A motor driver chip on a 44 x 44 mm circuit board needs cooling in still air, in rooms up to 30 °C. It sheds about 2 W when a loaded robot car turns on the spot.

The chip stands upright. Its metal tab is 20 mm wide and reaches from 4.5 to 20.5 mm above the board, with a hole for an M3 screw 17.5 mm up, on the middle line. Behind the tab's back face there are 15.5 mm of board, and a deck hangs 32.4 mm above it. The board has a hole for an M3 screw from below, 5.5 mm behind the tab on the same line, so that the chip's legs need not carry your part.

Both screws are to be driven without holding a nut. We use 4,000 a year.

Every feature but the two screw holes can run straight up, so I saw 24 mm lengths from an extruded 6063-T6 profile, then drill, tap and anodise them black.

The profile is 23 mm wide and 15 mm deep, which just fits behind the tab. A 3 mm wall spreads the heat to four fins of 1.3 mm. A middle rib, 6 mm wide and 9 mm deep, gives both screws metal to bite in, so neither needs a nut. The board's screw has 6 mm of thread from below, and its hole ends at 8.75 mm, well under the chip's screw at 17.5 mm.

Fins, rib and open walls add up to about 3,500 mm². At an assumed 10 W/m²K, 2 W raises the sink by some 57 K, to about 87 °C in a warm room. The chip should stand that, but a finger will not: metal burns skin within a second from about 70 °C, so the sink is some 17 K too hot to touch, and a finger can reach it under the deck. I therefore stick a 12 mm hot-surface label near the top of each outer side, which is flat and 15 mm wide, after anodising. The labels are polyester film with an adhesive rated for 120 °C. They warn but don't cool, and the figure needs a test. The top stays 8.4 mm under the deck, so air can leave.

The model, in CadQuery:

```python
"""Heat sink."""

import cadquery as cq

M3 = 3


def turned(*outline):
    """A solid of revolution about z from (radius, z) corners."""
    return cq.Workplane("XZ").polyline(outline).close().revolve(360, (0, 0), (0, 1))


SINK_SIZE = (15, 23, 24)
SINK_WALL = 3
SINK_FIN = 1.3
SINK_FINS = (5.6, 10.85)  # the outer two carry the hot-surface labels on their outsides
SINK_RIB = (9, 6)
BRIDGE_SCREW_Z = 17.5
SINK_SCREW_X = 5.5

deep, wide, high = SINK_SIZE
UP = (False, True, False)

fins = (
    cq.Workplane("XY")
    .pushPoints([(0, side * y) for y in SINK_FINS for side in (1, -1)])
    .box(deep, SINK_FIN, high, centered=UP)
)

sink = (
    cq.Workplane("XY")
    .box(SINK_WALL, wide, high, centered=UP)
    .union(cq.Workplane("XY").box(*SINK_RIB, high, centered=UP))
    .union(fins)
)

board_screw = turned((0, 0), (M3 / 2, 0), (M3 / 2, 6), (1.25, 6), (1.25, 8), (0, 8.75))
sink = sink.cut(board_screw.translate((SINK_SCREW_X, 0, 0)))  # M3, for the board

tab_screw = cq.Workplane("YZ").moveTo(0, BRIDGE_SCREW_Z).circle(M3 / 2).extrude(SINK_RIB[0])
sink = sink.cut(tab_screw)  # M3, for the chip's tab

result = sink
```
